A 1 kW servo motor's shaft carries the rotor, two bearings and an encoder, and drives a pulley. We need 20,000 a year. Positions are from the flange face, plus toward the tip.

- Pulley end: 16 h6, tip at +35, keyway 5 × 3 mm for a 25 mm square-ended key, M5 thread. The pulley seats at +5.
- Front bearing 20 × 42 × 12, from −4.5 to −16.5, fitted over the tip; inner ring 27 mm outside.
- Rotor sleeve, bore 24.00 mm, from −24.6 to −96, and a 4.5 mm ring at each end, all fitted from the rear.
- Rear bearing 15 × 35 × 11, from −111.5 to −122.5, inner ring 21.4 mm outside, then a 15 × 1 circlip.
- Encoder hub, bore 8 mm and 7.3 mm deep, seated at −125, with an M3 screw and a 1.5 mm pin at 5.6 mm radius.

Loads: 8 N·m, 335 N radial at +17.5, 167 N axial.

Everything slides on from one end or the other, so the diameters fall both ways from a 27 mm shoulder at −20.1. It steps down to 20 and 16 mm toward the tip, and to 24, 20, 15 and 8 mm toward the encoder. The collar behind the pulley is 19.8 mm, just small enough to let the front bearing pass.

Strength doesn't decide them: 335 N × 10 mm and 8 N·m put about 22 MPa on the keyway's inner end. I use tempered 42CrMo4 for durable seats and keyway flanks.

It is turned, then ground between centres so that all seats share one axis. Reliefs 0.2 mm deep let the wheel run out at the bearing and rotor shoulders. The pulley's shoulder keeps a 0.6 mm fillet instead. The bearing seats are 0.01 mm tight, and the rotor seat measures 24.03 mm. The shoulder faces stay smaller than the inner rings, so they can't rub the seals.

The model, in build123d:

```python
"""Shaft."""

import math
from build123d import *

LEAD_IN = 0.5
PITCH = {2: 0.4, 2.5: 0.45, 3: 0.5, 4: 0.7, 5: 0.8}
FRONT_FLOOR_Z = -2.5  # floor of the front bearing's seat in the motor; a wave spring washer, WAVE_H high, lies between it and the bearing
FRONT_BEARING = (20, 27, 42, 12)  # bore, inner ring, outside, width; it passes through the stator and guides the rotor in
REAR_BEARING = (15, 21.4, 35, 11)
WAVE_H = 2
FRONT_BEARING_Z = FRONT_FLOOR_Z - WAVE_H - FRONT_BEARING[3]  # rear face
REAR_BEARING_Z = -122.5  # rear face
REAR_SHOULDER_Z = REAR_BEARING_Z + REAR_BEARING[3]
CLIP_GROOVE_D, CLIP_GROOVE_W = 14.3, 1.1
TIP_Z = 35
TIP_D = 15.99
COLLAR_Z = 5
COLLAR_D = 19.8
ROOT_R, COLLAR_EDGE = 0.6, 0.2  # DIN 748-1: a hub seats on the ground shoulder
KEY_W = 5
KEY_DEEP = 3
KEYWAY_L = 27.5
TIP_TAP = 12
SEAT_GRIP = 0.01  # k5 bearing seats
FLANK_D, FLANK_EDGE = 27, 1
YOKE_BORE = 24
YOKE_GRIP = 0.03  # both faces ground
NECK_D = 20
UNDERCUT = (2, 0.2)  # grinding reliefs: width, depth; under the balance ring only as wide as the circlip groove
STUB_D, STUB_Z, END_Z = 8, -125, -132  # carries the encoder's hub
STUB_PLAY = 0.01
END_TAP = 8
PIN_D = 1.5
PIN_R = 5.6
PIN_DEEP = 3
SHEET_T, VARNISH = 0.35, 0.007  # self-bonding varnish, both sides together
SHEETS = 200  # steel sheets in the stator, whose stack is as long as the rotor sleeve
SHEET_PITCH = SHEET_T + VARNISH
STACK = SHEETS * SHEET_PITCH
STACK_FRONT = -24.6
STACK_REAR = STACK_FRONT - STACK
BALANCE_T = 4.5


def lean(height, angle):
    return abs(height) * math.tan(math.radians(angle))


def corner(before, point, after):
    """Where the outline enters and leaves a corner (x, y) or (x, y, radius)."""
    here = Vector(point[:2])
    back, ahead = (Vector(before[:2]) - here).normalized(), (Vector(after[:2]) - here).normalized()
    reach = point[2] / math.tan(math.acos(back.dot(ahead)) / 2) if len(point) > 2 else 0
    return here + back * reach, here + ahead * reach


def outline(points):
    """A face through corners (x, y) or (x, y, radius)."""
    ends = [corner(points[k - 1], p, points[(k + 1) % len(points)]) for k, p in enumerate(points)]
    edges = []
    for (_, left), (enter, leave) in zip(ends[-1:] + ends, ends):
        edges.append(Edge.make_line(left, enter))
        if enter != leave:
            edges.append(Edge.make_tangent_arc(enter, enter - left, leave))
    face = Face(Wire(edges))
    return face if face.normal_at().Z > 0 else -face


def half_section(points):
    """Corners (r, z) in the plane that is revolved about z."""
    return Plane.XZ * outline(points)


def drilled(places, d, start, depth):
    """Blind holes along z from start, with the drill's point under them."""
    point = depth + math.copysign(lean(d / 2, 31), depth)
    with Locations(places):
        add(Solid.revolve(half_section([(0, start), (d / 2, start), (d / 2, start + depth), (0, start + point)]), 360, Axis.Z), mode=Mode.SUBTRACT)


def tap_drill(size, depth):
    """Diameter and full depth of the hole under a blind thread."""
    return round(size - PITCH[size], 2), depth + 3 * PITCH[size]


def tapped(points, size, start, depth, way):
    """Blind threads along z from start (way: 1 or -1), with the drilled hole and its point under them."""
    core, deep = tap_drill(size, depth)
    corners = [(0, 0), (size / 2, 0), (size / 2, depth), (core / 2, depth), (core / 2, deep), (0, deep + lean(core / 2, 20))]
    with Locations(points):
        add(Solid.revolve(half_section([(r, start + way * z) for r, z in corners]), 360, Axis.Z), mode=Mode.SUBTRACT)


def ring(outer, inner, height):
    with BuildPart() as part:
        with BuildSketch():
            Circle(outer / 2)
            Circle(inner / 2, mode=Mode.SUBTRACT)
        extrude(amount=height)
    return part.part


FLANK_Z = STACK_FRONT + BALANCE_T
NECK_Z = STACK_REAR - BALANCE_T - 1.5
FRONT_JOURNAL = (FRONT_BEARING[0] + SEAT_GRIP) / 2
REAR_JOURNAL = (REAR_BEARING[0] + SEAT_GRIP) / 2
YOKE_JOURNAL = (YOKE_BORE + YOKE_GRIP) / 2
STUB_JOURNAL = (STUB_D - STUB_PLAY) / 2
FRONT_JOURNAL_Z = FRONT_BEARING_Z + FRONT_BEARING[3]
UNDERCUTS = [  # radius of the seat, and where its relief begins and ends
    (FRONT_JOURNAL, FRONT_BEARING_Z, FRONT_BEARING_Z + UNDERCUT[0]), (REAR_JOURNAL, REAR_SHOULDER_Z - UNDERCUT[0], REAR_SHOULDER_Z),
    (YOKE_JOURNAL, FLANK_Z - CLIP_GROOVE_W, FLANK_Z),
]
SHAFT_FRONT = [
    (TIP_D / 2 - LEAD_IN, TIP_Z), (TIP_D / 2, TIP_Z - LEAD_IN), (TIP_D / 2, COLLAR_Z, ROOT_R), (COLLAR_D / 2 - COLLAR_EDGE, COLLAR_Z),
    (COLLAR_D / 2, COLLAR_Z - COLLAR_EDGE), (COLLAR_D / 2, FRONT_JOURNAL_Z + 1), (FRONT_JOURNAL, FRONT_JOURNAL_Z + 0.5), (FRONT_JOURNAL, FRONT_BEARING_Z),
    (FLANK_D / 2 - FLANK_EDGE, FRONT_BEARING_Z), (FLANK_D / 2, FRONT_BEARING_Z - FLANK_EDGE), (FLANK_D / 2, FLANK_Z),
]
SHAFT_REAR = [
    (STUB_JOURNAL - 0.3, END_Z), (STUB_JOURNAL, END_Z + 0.3), (STUB_JOURNAL, STUB_Z), (REAR_JOURNAL - 0.3, STUB_Z), (REAR_JOURNAL, STUB_Z + 0.3),
    (REAR_JOURNAL, REAR_SHOULDER_Z), (NECK_D / 2 - 0.3, REAR_SHOULDER_Z), (NECK_D / 2, REAR_SHOULDER_Z + 0.3), (NECK_D / 2, NECK_Z),
    (YOKE_JOURNAL - 0.4, NECK_Z), (YOKE_JOURNAL, NECK_Z + 1.2), (YOKE_JOURNAL, FLANK_Z),
]

with BuildPart() as shaft:
    revolve(half_section([(0, TIP_Z), *SHAFT_FRONT, *SHAFT_REAR[::-1], (0, END_Z)]), Axis.Z)
    for radius, start, end in UNDERCUTS:
        add(Pos(Z=start) * ring(2 * radius + 2, 2 * (radius - UNDERCUT[1]), end - start), mode=Mode.SUBTRACT)
    add(Pos(Z=REAR_BEARING_Z - CLIP_GROOVE_W) * ring(NECK_D, CLIP_GROOVE_D, CLIP_GROOVE_W), mode=Mode.SUBTRACT)
    with BuildSketch(Plane.ZX.offset(TIP_D / 2 - KEY_DEEP)):
        with Locations((TIP_Z, 0)):
            SlotOverall(2 * KEYWAY_L, KEY_W)
    extrude(amount=KEY_W, mode=Mode.SUBTRACT)
    for size, start, depth, way in ((5, TIP_Z, TIP_TAP, -1), (3, END_Z, END_TAP, 1)):
        tapped([(0, 0)], size, start, depth, way)
        mouth = size / 2 + 0.4  # 60 degree centre
        revolve(half_section([(0, start), (mouth, start), (0, start + way * lean(mouth, 60))]), Axis.Z, mode=Mode.SUBTRACT)
    drilled([(0, PIN_R)], PIN_D, STUB_Z, PIN_DEEP)

result = shaft.part
```
